A helicopter's reduction gear needs its intermediate shaft: belt pulley below, gear pinion above.

Zero is the top of the lower bearing deck, up positive. There are 6001 bearings (bore 12) from −8 to 0 and from 30 to 38. The pinion drives an acetal wheel of 80 teeth, module 2, 20 mm wide and centred at 16, with its axis 97 mm away. The pulley runs on two sprag bearings whose 12 mm inner rings fill −36 to −16. A loose spacer fills the gap up to the lower bearing. The inner rings have no keyway and must not slip.

Peak torque is 9.3 N m at 6,120 rpm. The belt pulls sideways with about 450 N at −26. The shaft goes in from above, and the pulley is fitted from below. Yearly need: 100.

Torque enters through two plain rings and leaves through teeth, so the design turns on grip at one end and tooth surface at the other.

- **Grip.** The lower end is ground to 12.01 mm for a tight fit in the rings. It stops at −35.8, 0.2 mm short of them, and has an M6 thread. A screw and washer can then squeeze rings, spacer and lower bearing against the 16.5 mm collar at 0.
- **Teeth.** The centres call for 17 teeth. At 9.3 / 0.017 = 547 N the pinion needs the wheel's full width, so its face is 22 mm and overlaps by 1 mm each side.
- **Bending.** The belt acts 22 mm below the lower bearing's middle: 450 × 22 / 170 = 58 MPa in the 12 mm section, modest for this steel.

It is turned from 16MnCr5 and hobbed. Only the teeth are case-hardened, and the journals are ground.

CAD program (FreeCAD, mm):

```python
"""Layshaft."""

import math
import FreeCAD as App
import Part
from FreeCAD import Vector

Z = Vector(0, 0, 1)


def sin(degrees):
    return math.sin(math.radians(degrees))


def cos(degrees):
    return math.cos(math.radians(degrees))


PITCH = {3: 0.5, 4: 0.7, 5: 0.8, 6: 1, 8: 1.25}  # ISO metric coarse
BEARING = {"688": (8, 16, 5), "6800": (10, 19, 5), "6801": (12, 21, 5), "6000": (10, 26, 8), "6001": (12, 28, 8),
           "6002": (15, 32, 9), "6807": (35, 47, 7)}  # bore, outside, width
MODULE = 2
PINION_TEETH = 17
BACKLASH = 0.1
BELT_Z = 508
FREEWHEEL_W = 10
LOWER_DECK_Z = 524
LOWER_DECK_T = 10
POST_H = 30
FLOOR_Z = LOWER_DECK_Z + LOWER_DECK_T  # top of the lower deck, the shaft's zero
WHEEL_Z = 550
WHEEL_FACE = 20


def facing(point, way=Z):
    """A place at point whose z axis points along way."""
    return App.Placement(Vector(point), App.Rotation(Z, way))


def edged(profile):
    """A lathe profile of (diameter, z) or (diameter, z, chamfer), with the chamfers drawn out. It starts and ends on a face."""
    points = []
    for k, (d, z, *chamfered) in enumerate(profile):
        if not chamfered:
            points.append((d, z))
            continue
        c = chamfered[0]
        for other in (k - 1, k + 1):
            if 0 <= other < len(profile):
                way = Vector((profile[other][0] - d) / 2, 0, profile[other][1] - z).normalize() * c
                points.append((d + 2 * way.x, z + way.z))
            else:
                points.append((d - 2 * c, z))
    return points


def turning(outside):
    """Half the section of a turned piece, to revolve about z."""
    outer = edged(outside)
    inner = [(0, outer[0][1]), (0, outer[-1][1])]
    points = [(d / 2, z) for d, z in outer + inner[::-1]]
    corners = [Vector(p[0], 0, p[1]) for p, q in zip(points, points[1:] + points[:1]) if p != q]
    return Part.Face(Part.makePolygon(corners + corners[:1]))


def tap(shape, d, depth, points, way=Z):
    """Blind tapped holes: the thread, three pitches of core hole and the drill's point."""
    core, floor = d - PITCH[d], depth + 3 * PITCH[d]
    hole = turning([(0, -floor - 0.18 * core), (core, -floor), (core, -depth), (d, -depth), (d, 0)]).revolve(Vector(0, 0, 0), Z, 360)
    return shape.cut([hole.transformed(facing(p, way).toMatrix()) for p in points])


def involute_wheel(teeth, z, backlash=BACKLASH):
    """Spur teeth of 20 degrees, one of them on +x."""
    pitch = MODULE * teeth / 2
    base, root, tip = pitch * cos(20), pitch - 1.25 * MODULE, pitch + MODULE

    def half_angle(r):
        roll = math.acos(min(base / r, 1))
        return 90 / teeth + math.degrees(math.tan(math.radians(20)) - math.tan(roll) + roll - backlash / 2 / pitch) - 20

    def spline(points):
        curve = Part.BSplineCurve()
        curve.interpolate(points)
        return curve.toShape()

    low = max(base, root + 0.4 * MODULE)
    flank = [(r, half_angle(r)) for r in (low + (tip - low) * k / 5 for k in range(6))]
    foot = (root, flank[0][1] + math.degrees(0.2 * MODULE / root))
    edges = []
    for k in range(teeth):
        def point(r, angle):
            return Vector(r * cos(k * 360 / teeth + angle), r * sin(k * 360 / teeth + angle), z)

        rising, falling = [[point(r, side * a) for r, a in [foot, *flank]] for side in (-1, 1)]
        edges += [Part.LineSegment(rising[0], rising[1]).toShape(), spline(rising[1:]),
                  Part.Arc(rising[-1], point(tip, 0), falling[-1]).toShape(),
                  spline(falling[:0:-1]), Part.LineSegment(falling[1], falling[0]).toShape(),
                  Part.Arc(falling[0], point(root, 180 / teeth), point(root, 360 / teeth - foot[1])).toShape()]
    return Part.Face(Part.Wire(edges))


JOURNAL, COLLAR = 12, 16.5
SHAFT_TOP = [(COLLAR, POST_H), (JOURNAL, POST_H), (JOURNAL, POST_H + BEARING["6001"][2], 0.5)]
PINION_D = MODULE * (PINION_TEETH + 2)
PINION_Z = WHEEL_Z - FLOOR_Z
LAYSHAFT_FACE = WHEEL_FACE + 2


def pinion_blank(face):
    low, high = PINION_Z - face / 2, PINION_Z + face / 2
    return [(JOURNAL, 0), (COLLAR, 0), (COLLAR, low - 1), (COLLAR + 2, low), (PINION_D, low), (PINION_D, high), (COLLAR + 2, high), (COLLAR, high + 1), *SHAFT_TOP]


LAYSHAFT_END = BELT_Z - FREEWHEEL_W + 0.2 - FLOOR_Z
FREEWHEEL_SEAT = 12.01  # the two inner rings hold 26 N m by their fit and 20 by the end screw; the belt brings 9.3
LAYSHAFT = [(FREEWHEEL_SEAT, LAYSHAFT_END, 0.5), (FREEWHEEL_SEAT, 0), *pinion_blank(LAYSHAFT_FACE)[1:]]


def pinion_shaft(profile, face):
    shaft = turning([p for p in profile if p[0] != PINION_D]).revolve(Vector(0, 0, 0), Z, 360)
    pinion = involute_wheel(PINION_TEETH, PINION_Z - face / 2).extrude(Z * face)
    return shaft.fuse(pinion).removeSplitter()


shaft = pinion_shaft(LAYSHAFT, LAYSHAFT_FACE)
shaft = tap(shaft, 6, 11, [(0, 0, LAYSHAFT_END)], Vector(0, 0, -1))

result = shaft
Part.show(result)
```
